In the hinge of a heavy cloth clamp, this part is the pivot on which the moving knuckle turns.

- The knuckle is anodised aluminium, 29 mm wide, with a 14 mm reamed bore through two 5 mm ears.
- It stands in a fork with 31 mm between the cheeks. A 1 mm friction washer with a 14.1 mm hole fills the gap on each side.
- An M8 x 20 countersunk screw enters through each 7 mm cheek, on the pivot's axis. Tightening the two must pull the cheeks onto the washers with 600 N.
- Movement is 105°, by hand, many times a shift. Nobody will oil it.
- 300 a year.

The two screws must squeeze the washers, so the sleeve may never fill the gap between the cheeks. It is 30.4 mm long in a 31 mm gap. That leaves 0.3 mm at each end, and the pull goes into the washers.

Free-cutting brass runs dry against anodised aluminium and turns quickly from bar. The outside is 13.95 mm, 0.05 mm under the bore. One M8 thread runs right through, so both screws share an axis. Each engages by more than 12 mm, and their tips stay about 5 mm apart.

The wall outside the thread has an area of about 103 mm², so 600 N puts only 6 MPa in it. Both ends are chamfered 0.4 mm to enter the knuckle's bore.

CAD program (CadQuery, mm):

```python
"""Hinge sleeve."""

import cadquery as cq

MODULE = 45
EAR = 7
SLEEVE_SHORT = 0.3
FORK_GAP = MODULE - 2 * EAR
SLEEVE_D, SLEEVE_L = 14, FORK_GAP - 2 * SLEEVE_SHORT
RUN = 0.05
SLEEVE_HOLE_D = 8
EDGE = 0.4

result = (
    cq.Workplane("XY")
    .circle((SLEEVE_D - RUN) / 2)
    .extrude(SLEEVE_L)
    .faces("|Z")
    .edges()
    .chamfer(EDGE)
    .faces(">Z")
    .workplane(origin=(0, 0, SLEEVE_L))
    .hole(SLEEVE_HOLE_D)
)
```
